A plate with two belt motors hangs 72 mm below slotted aluminium beams, and four posts carry it. Above each post is a slot 8.2 mm wide, with an M6 nut whose thread lies 2 to 9.5 mm behind the beam's face. Below is the plate, with a round seat 11 mm wide and 3.5 deep in its top, and an M6 screw that comes up through the seat's middle to 10 mm above the plate. The belts pull the plate sideways with up to 500 N in all, and it should hardly move. Two of the posts pass through 22 mm holes in a sheet just under the beam. The yearly need is 160.

Each post takes about 125 N sideways. I choose steel hexagon bar, 17 mm across flats: it needs turning only at the ends, and the flats take a spanner. Even if the post were held at the top alone, it would bend 125 x 72³ / (3 x 205,000 x 5,020) = 0.015 mm. Across corners it measures 19.6 mm and passes the 22 mm hole.

The upper end has an M6 stud that rises 11 mm above the shoulder, and at its root a collar of 8 mm, 1.5 high, that centres in the slot. The lower end has a 10.8 mm spigot, 3 long, so the seat locates the plate and the bottom of the seat never carries. An M6 thread 15 mm deep takes the screw. Free-cutting steel suits the threads, and zinc protects it.

The model, in build123d:

```python
"""Pillar. From hexagon bar: an M6 stud and a collar that keys in the slot above, a spigot for the motor plate below."""

from build123d import *

UP = (0, 0, 1)
DOWN = (0, 0, -1)
RIGHT = (1, 0, 0)
BACK = (0, 1, 0)
CUT = Mode.SUBTRACT
PITCH = {3: 0.5, 4: 0.7, 5: 0.8, 6: 1.0, 8: 1.25, 10: 1.5}
LEAD_IN = 0.5
GRID = 40
STAND_Z = 950
MODULE_H = 590
BASE_Z = STAND_Z + GRID
HOOD_Z = BASE_Z + MODULE_H
BEAM_Z = HOOD_Z - 2 * GRID
MOTOR_PLATE_Z = 1418
MOTOR_PLATE_T = 10
PILLAR_AF = 17
PILLAR_L = BEAM_Z - MOTOR_PLATE_Z - MOTOR_PLATE_T
PILLAR_STUD = 11
PILLAR_COLLAR = (8, 1.5)
PILLAR_SPIGOT = (10.8, 3)
PILLAR_THREAD = 15


def place(x=0, y=0, z=0, up=UP, along=None):
    """A location whose z axis points along up."""
    return Plane((x, y, z), x_dir=along or (BACK if up[0] else RIGHT), z_dir=up).location


def drill(d, depth, spots=((0, 0, 0),), out=UP, mouth=0):
    """Holes into the face that looks toward out; mouth is the diameter of a 90 degree countersink."""
    with Locations(*[place(*spot, up=out) for spot in spots]):
        Cylinder(d / 2, depth, align=(Align.CENTER, Align.CENTER, Align.MAX), mode=CUT)
        if mouth:
            Cone(d / 2, mouth / 2, (mouth - d) / 2, align=(Align.CENTER, Align.CENTER, Align.MAX), mode=CUT)


def tap(d, depth, spots=((0, 0, 0),), out=UP):
    """Blind threads, with the tap drill three pitches deeper."""
    drill(d, depth, spots, out)
    drill(round(d - PITCH[d], 1), depth + 3 * PITCH[d], spots, out)


def turned(*outline):
    """Revolves an outline of (radius, z) points about Z."""
    with BuildSketch(Plane.XZ) as half:
        Polygon(*outline, align=None)
    revolve(half.sketch, Axis.Z)


def hexagon(across_flats, z0, z1, mode=Mode.ADD):
    with BuildSketch(Plane.XY.offset(z0)) as section:
        RegularPolygon(across_flats / 2, 6, major_radius=False)
    extrude(section.sketch, z1 - z0, mode=mode)


(spigot, low), (collar, high), c = PILLAR_SPIGOT, PILLAR_COLLAR, LEAD_IN
neck, end = PILLAR_L + high, PILLAR_L + PILLAR_STUD
with BuildPart() as pillar:
    turned((0, -low), (spigot / 2 - c, -low), (spigot / 2, c - low), (spigot / 2, PILLAR_L), (collar / 2, PILLAR_L), (collar / 2, neck),
           (2.3, neck), (2.3, neck + 2), (3, neck + 2), (3, end - 0.7), (2.3, end), (0, end))
    hexagon(PILLAR_AF, 0, PILLAR_L)
    tap(6, PILLAR_THREAD, [(0, 0, -low)], DOWN)

result = pillar.part
```
